Two cooling fans sit behind a robot's 1.5 mm steel door, and each needs an outer guard that keeps fingers out and holds a filter mat, 72 x 72 x 4 mm, against the door. The fan is 92 mm square, moves up to 87 m³/h in free air, and is fixed by four M4 button screws on an 82.5 mm square, which go through guard, door and fan into locking nuts. The fan draws through nine windows in the door, each 21 mm square, 69 mm across in all. From the fan's centre, the next fan is 105 mm away on one side, and a door latch begins 54 mm away on the other. When the latch is opened, its lever swings over the guard, with its underside 7.1 mm from the door's face. Paint mist settles on the guard, and the mat is changed on site with hand tools. We need 200 a year.

The guard is a shallow frame with thin bars and a pocket, which nylon powder printing makes in one piece without a tool. The material is black PA12.

It is 94 mm square, so it covers the fan's outline and stays 7 mm short of the latch's body. Of its 6 mm thickness, 3 mm is the pocket, which squeezes the mat by 1 mm, and 3 mm remains as bars. A pocket as deep as the mat would make the guard 7 mm thick and leave the latch's lever only 0.1 mm, and a printed part can be 0.3 mm too thick: the lever could rub or jam. At 6 mm the lever has 1.1 mm, and still 0.8 mm over a guard that is 0.3 mm too thick.

Twelve slots, 3.4 mm wide and 70 mm long, are too narrow for a finger only while the bars between them hold still. The bars are 2.6 mm wide and 3 mm thick, and nylon is soft (about 1,700 N/mm²): if they ran free over the whole length, 10 N sideways would bend one by 10 x 70³ / (192 x 1,700 x 4.4) = 2.4 mm, so two neighbours could open to about 8 mm, and a finger pressed hard might reach the fan. So a rib 3 mm wide runs across the middle of all the bars. Each half is 33.5 mm long and bends by less than 0.3 mm, which keeps the slot under 4 mm.

Beside the rib, the slots leave 12 x 3.4 x 67 = 2,730 mm² open. At the fan's free flow that would mean 8.8 m/s; the mat will cut the flow, so cooling has to be tested with a dirty one.

The screw heads sit in seats 2.5 mm deep, just under the surface, where a cloth or scraper does not catch them. The same four screws hold fan and guard. To change the mat, the door has to be opened, the nuts held from behind and the fan steadied.

The part in build123d (millimetres):

```python
"""Fan grille."""

import math
from build123d import *

CLEAR = {3: 3.4, 4: 4.5, 5: 5.5, 6: 6.6, 8: 9, 12: 13.5}
COUNTERBORE = {3: 6.5, 4: 8, 5: 10, 6: 11, 8: 15}
FAN = 92
FAN_HOLES = 82.5
CUT = Mode.SUBTRACT
ORIGIN = [(0, 0)]


def corners(wide, high, at=(0, 0)):
    return [(at[0] + i * wide / 2, at[1] + k * high / 2) for i in (-1, 1) for k in (-1, 1)]


def span(size, mid=0):
    return mid - size / 2, mid + size / 2


def middle(ends):
    return (ends[0] + ends[1]) / 2


def pad(x, y, z, r=0, on=Plane.XY, mode=Mode.ADD):
    """A rectangle with rounded corners, extruded over z; a pocket with mode=CUT."""
    with BuildSketch(on.offset(z[0])) as outline:
        with Locations((middle(x), middle(y))):
            RectangleRounded(x[1] - x[0], y[1] - y[0], r) if r else Rectangle(x[1] - x[0], y[1] - y[0])
    extrude(outline.sketch, z[1] - z[0], dir=on.z_dir, mode=mode)


def boss(d, z, at=ORIGIN, on=Plane.XY, mode=Mode.ADD):
    with BuildSketch(on.offset(z[0])) as outline:
        with Locations(*at):
            Circle(d / 2)
    extrude(outline.sketch, z[1] - z[0], dir=on.z_dir, mode=mode)


def bore(d, z, at=ORIGIN, on=Plane.XY):
    boss(d, z, at, on, CUT)


def counterbored(m, z, deep, at, on=Plane.XY):
    """Clearance holes over z, with the head's seat deep below z[1]."""
    bore(CLEAR[m], z, at, on)
    bore(COUNTERBORE[m], (z[1], z[1] - math.copysign(deep, z[1] - z[0])), at, on)


with BuildPart() as grille:
    pad(span(FAN + 2), span(FAN + 2), (0, 6), 4)  # the latch's lever swings over it at 7.1
    chamfer(grille.edges().group_by(Axis.Z)[-1], 1.5)
    pad(span(72), span(72), (0, 3), 3, mode=CUT)  # room for the filter mat, squeezed by 1
    for k in range(12):
        pad(span(70), span(3.4, 6 * k - 33), (0, 6), mode=CUT)
    pad(span(3), span(70), (3, 6))  # the rib keeps a finger from spreading the bars
    counterbored(4, (0, 6), 2.5, corners(FAN_HOLES, FAN_HOLES))

result = grille.part
```
